The gear case at the rear of a robot's forearm needs closing so that it keeps its oil while a hollow shaft turns through the closure. The case's joint face is outlined by a 165 mm radius about the shaft and a 118 mm radius about a pinion 220 mm away, 10 degrees below the level of the shaft, with fourteen M8 threads spaced evenly 11 mm inside the edge and two 8 mm dowels, 154 and 327 mm from the shaft and 463 mm apart; behind that face and a 1 mm gasket stand a 280 mm wheel to 18 mm, the pinion, 176 mm across, to 20 mm, a 140 mm nut to 36 mm, and the shaft's 100 mm seal track from 42 to 91 mm. A 100 x 125 x 12 mm lip seal must run true on that track, a cable post screws on with M6 at 105 mm towards the pinion and 40 mm below the shaft, the oil is changed from outside, with level and drain plugs in the case's own front wall, and any of the 20 made a year must fit any case.

A lip seal leaks if it sits off centre, so location comes first. One dowel hole is round, the one 154 mm from the shaft; the other is a slot, 8 x 10 mm, pointing at it. Two round holes 463 mm apart would fit only their own case. An error of 0.1 mm across the slot moves the seal by just 0.1 x 154 / 463 = 0.03 mm.

The body is a pear-shaped bowl in A356, sand-cast face down round a core. It carries no load, so light metal will do, and the end wall is about 15 mm thick. The rim is about 20 mm wide, enough for the screws and the gasket, and its inside clears the wheel's teeth by more than 4 mm.

The seal's seat is bored in a raised ring at the end of the shaft's track. The joint face, the slot and that seat are milled, and each screw head gets a spot face. Two M20x1.5 plugs in the end wall serve the oil, and a boss inside thickens the wall behind the cable post's thread.

The part in build123d (millimetres):

```python
"""Roll cover. X runs forward along the shaft's axis, with the case's joint face at x = -250 and the cover behind it; Y points to the pinion's side and Z up."""

import math
from functools import cache
from typing import NamedTuple
from build123d import *

STOCK = 4  # on the machined faces of castings
LEAD_IN = 0.8  # at the mouth of each seat
GASKET_T = 1
PLUG_FACE, PLUG_SUNK = 28, 2  # the spot face for an oil plug's sealing ring, left bare of paint
PITCH = {3: 0.5, 4: 0.7, 5: 0.8, 6: 1, 8: 1.25, 10: 1.5, 12: 1.75, 16: 2, 20: 2.5, 24: 3}  # ISO 261
CLEAR = {3: 3.4, 4: 4.5, 5: 5.5, 6: 6.6, 8: 9, 10: 11, 12: 13.5, 16: 17.5, 20: 22, 24: 26}  # ISO 273
DOWEL_SLOT = 2  # by which a dowel's slot is longer than wide
DRILL_POINT = 0.3  # height of a 118 degree point, in diameters
CENTRE = [(0, 0)]
HOUSING_REAR = -250
ROLL_COVER_X = -335
ROLL_MODULE, ROLL_TEETH, ROLL_PINION_TEETH, ROLL_PINION_ANGLE = 4, 68, 42, -10
REAR_SEAL = (100, 125, 12)


def way(side):
    """The unit vector of "+X" to "-Z"."""
    return Vector(*((side[1] == a) * int(side[0] + "1") for a in "XYZ"))


def spot(side, level, u, v):
    """The point at this level along the side's axis; u and v are the other two coordinates, in their order."""
    return Vector(*{"X": (level, u, v), "Y": (u, level, v), "Z": (u, v, level)}[side[-1]])


def across(side, level):
    """The sketch plane on which x and y are the u and v of spot()."""
    return {"X": Plane.YZ.offset(level), "Y": Plane.XZ.offset(-level), "Z": Plane.XY.offset(level)}[side[-1]]


def facing(side, level, at=(0, 0), turn=0):
    """A place on that side of a piece, with its z pointing out."""
    return Plane(spot(side, level, *at), x_dir=spot(side, 0, 1, 0), z_dir=way(side)).location * Rot(0, 0, turn)


def polar(r, angle, about=(0, 0)):
    return about[0] + r * math.cos(math.radians(angle)), about[1] + r * math.sin(math.radians(angle))


def belt(circles, inset=0):
    """An outline of arcs and tangents, anticlockwise round circles (u, v, r); r = 0 is a corner, r < 0 a hollow."""
    rounds = [(Vector(u, v), r - inset) for u, v, r in circles]
    if len(rounds) == 1:
        return Face(Wire.make_circle(rounds[0][1], Plane(rounds[0][0])))
    normals, edges = [], []
    for (a, ra), (b, rb) in zip(rounds, rounds[1:] + rounds[:1]):
        along, lean = (b - a).normalized(), (ra - rb) / (b - a).length
        normals.append(along * lean + Vector(along.Y, -along.X) * math.sqrt(1 - lean * lean))
    for k, (a, r) in enumerate(rounds):
        (b, rb), before, after = rounds[(k + 1) % len(rounds)], normals[k - 1], normals[k]
        if abs(r) > 1e-6 and (before - after).length > 1e-6:
            sweep = math.degrees(math.atan2(before.cross(after).Z, before.dot(after))) % math.copysign(360, r)
            edges.append(Edge.make_three_point_arc(a + before * r, a + before.rotate(Axis.Z, sweep / 2) * r, a + after * r))
        edges.append(Edge.make_line(a + after * r, b + after * rb))
    return Face(Wire(edges))


def slab(axis, outline, low, high, edge=0):
    """An outline extruded from low to high along an axis, with both rims rounded by edge."""
    with BuildPart() as part:
        with BuildSketch(across(axis, low)):
            add(belt(outline))
        extrude(amount=high - low, dir=way("+" + axis))
        if edge:
            ends = part.faces().sort_by(Axis((0, 0, 0), way("+" + axis)))
            fillet(ends[0].edges() + ends[-1].edges(), edge)
    return part.part


def lofted(axis, sections, smooth=False, edges=(0, 0)):
    """A body through sections (level, outline[, inset]); edges rounds its first and its last rim."""
    with BuildPart() as part:
        loft([across(axis, level) * belt(*outline) for level, *outline in sections], ruled=not smooth)
        for (level, *_), radius in zip((sections[0], sections[-1]), edges):
            if radius:
                fillet(min(part.faces(), key=lambda f: abs(f.center().dot(way("+" + axis)) - level)).edges(), radius)
    return part.part


def drafted(axis, outline, levels, edges=(0, 0)):
    """One outline, drawn in by (level, inset) along an axis."""
    return lofted(axis, [(level, outline, inset) for level, inset in levels], edges=edges)


def half_section(profile):
    with BuildSketch(mode=Mode.PRIVATE) as half:
        Polygon(*(p[:2] for p in profile), align=None)
        for r, level, radius in (p for p in profile if len(p) == 3):
            fillet(half.vertices().sort_by_distance((r, level, 0))[0], radius)
    return half.sketch


def turned(profile, axis="Z", at=(0, 0)):
    """A profile of (radius, level[, fillet]) revolved about an axis."""
    with BuildPart() as part:
        with BuildSketch(Plane.XZ):
            add(half_section(profile))
        revolve(axis=Axis.Z)
    return part.part if (axis, at) == ("Z", (0, 0)) else facing("+" + axis, 0, at) * part.part


class Cut(NamedTuple):
    """A feature cut from one side of a piece. It starts at level, and clears what stands up to `above` before it."""
    kind: str  # face, pocket, slot: at is an outline; bore, seat (H7), sink, drill, ream, tap: at is a list of centres
    side: str
    level: float
    at: list
    d: float = 0
    depth: float = 0
    above: float = 0
    through: bool = False
    pitch: float = 0
    cored: float = 0  # the hole that is there already

    @property
    def lead(self):
        return self.pitch or PITCH[self.d]

    @property
    def drill(self):
        if self.kind != "tap":
            return round(self.d - (self.kind == "ream") * (0.2 if self.d <= 13 else 0.5), 1)
        steps = 10 if self.d - self.lead <= 13 else 2
        return math.ceil((self.d - self.lead) * steps - 0.01) / steps

    @property
    def drilled(self):
        """Depth of the drill's full diameter."""
        return self.depth + (3 * self.lead if self.kind == "tap" and not self.through else 0)


def plug_holes(side, skin, at, depth):
    """M20 x 1.5 under a spot face in the cast skin."""
    return [Cut("sink", side, skin, at, PLUG_FACE, PLUG_SUNK, 1), Cut("tap", side, skin - int(side[0] + "1") * PLUG_SUNK, at, 20, depth, through=True, pitch=1.5)]


def dowel_slot(side, level, pair, d, depth):
    """For the second of two dowels, or a dowel beside a spigot. It points at the first, so that their distance is free."""
    first, second = map(Vector, pair)
    ends = [second + (second - first).normalized() * s * DOWEL_SLOT / 2 for s in (-1, 1)]
    return Cut("slot", side, level, [(p.X, p.Y, d / 2) for p in ends], d, depth)


def cutters(cut):
    """The room that a feature takes out of its piece."""
    if cut.kind in ("face", "pocket", "slot"):
        sign = int(cut.side[0] + "1")
        return [slab(cut.side[1], cut.at, *sorted((cut.level - sign * cut.depth, cut.level + sign * cut.above)))]
    profile = [(0, cut.above), (cut.d / 2, cut.above), (cut.d / 2, -cut.depth)]
    if cut.kind == "seat":
        profile[1:2] = [(cut.d / 2 + LEAD_IN, 0), (cut.d / 2, -LEAD_IN)]
    if cut.through or cut.kind in ("bore", "seat", "sink"):
        profile += [(0, -cut.depth)]
    elif cut.kind == "tap":
        profile += [(cut.drill / 2, -cut.depth), (cut.drill / 2, -cut.drilled), (0, -cut.drilled - DRILL_POINT * cut.drill)]
    else:
        profile += [(cut.drill / 2, -cut.depth)] * (cut.kind == "ream") + [(0, -cut.depth - DRILL_POINT * cut.drill)]
    tool = turned(profile)
    return [facing(cut.side, cut.level, at) * tool for at in cut.at]


def cored(skin, *cores):
    with BuildPart() as part:
        add(skin)
        for core in cores:
            add(core, mode=Mode.SUBTRACT)
    return part.part


ROLL_PINION_AT = polar(ROLL_MODULE * (ROLL_TEETH + ROLL_PINION_TEETH) / 2, ROLL_PINION_ANGLE)
PEAR = [(0, 0, 165), (*ROLL_PINION_AT, 118)]
ROLL_PLUGS = [(160, 30), (170, -80)]
REAR_POST = (105, -40)


def along(outline, inset, count):
    """Evenly spaced places just inside an outline."""
    rim = belt(outline, inset).outer_wire()
    start = rim.param_at_point(Vector(outline[0][:2]) + (Vector(outline[0][:2]) - Vector(outline[1][:2])).normalized() * (outline[0][2] - inset))
    return [(round(p.X, 1), round(p.Y, 1)) for p in (rim @ ((start + (k + 0.5) / count) % 1) for k in range(count))]


ROLL_COVER_SCREWS, ROLL_COVER_DOWELS = along(PEAR, 11, 14), along(PEAR, 11, 7)[:4:3]
ROLL_COVER_FACE, ROLL_COVER_SEAT = HOUSING_REAR - GASKET_T, HOUSING_REAR - 34
ROLL_COVER_CUTS = [
    Cut("face", "+X", ROLL_COVER_FACE, [(u, v, r + 3) for u, v, r in PEAR], above=STOCK),
    Cut("ream", "+X", ROLL_COVER_FACE, ROLL_COVER_DOWELS[:1], 8, 12), dowel_slot("+X", ROLL_COVER_FACE, ROLL_COVER_DOWELS, 8, 12),
    Cut("face", "-X", ROLL_COVER_X - 6, [(0, 0, 82)], above=STOCK),
    Cut("seat", "-X", ROLL_COVER_X - 6, CENTRE, REAR_SEAL[1], REAR_SEAL[2] + 1, cored=108),
    Cut("sink", "-X", ROLL_COVER_SEAT - 2, ROLL_COVER_SCREWS, 24, 2, 50),
    Cut("drill", "-X", ROLL_COVER_SEAT, ROLL_COVER_SCREWS, CLEAR[8], ROLL_COVER_FACE - ROLL_COVER_SEAT, through=True),
    Cut("tap", "-X", ROLL_COVER_X, [REAR_POST], 6, 12),
    *plug_holes("-X", ROLL_COVER_X, ROLL_PLUGS, 14)]


@cache
def roll_cover_skin():
    with BuildPart() as part:
        add(drafted("X", PEAR, [(ROLL_COVER_X, 26), (HOUSING_REAR - 38, 2), (ROLL_COVER_FACE + STOCK, 0)], edges=(16, 0)))
        add(turned([(0, ROLL_COVER_X - 9), (76, ROLL_COVER_X - 9), (80, ROLL_COVER_X + 2), (0, ROLL_COVER_X + 2)], "X"))
    return part.part


@cache
def roll_cover_core():
    with BuildPart() as part:
        add(drafted("X", PEAR, [(ROLL_COVER_X + 15, 40), (HOUSING_REAR - 30, 28), (HOUSING_REAR - 23, 20.5), (HOUSING_REAR + 10, 19.5)], edges=(8, 0)))  # 4.5 clear of the wheel's teeth
        add(turned([(0, -360), (54, -360), (56, -300), (0, -300)], "X"))
        add(turned([(0, ROLL_COVER_X + 5), (13, ROLL_COVER_X + 5), (11, ROLL_COVER_X + 24), (0, ROLL_COVER_X + 24)], "X", REAR_POST), mode=Mode.SUBTRACT)
    return part.part


blank = cored(roll_cover_skin(), roll_cover_core())
cuts = ROLL_COVER_CUTS

with BuildPart() as part:
    add(blank)
    for cut in cuts:
        add(cutters(cut), mode=Mode.SUBTRACT)

result = part.part
```
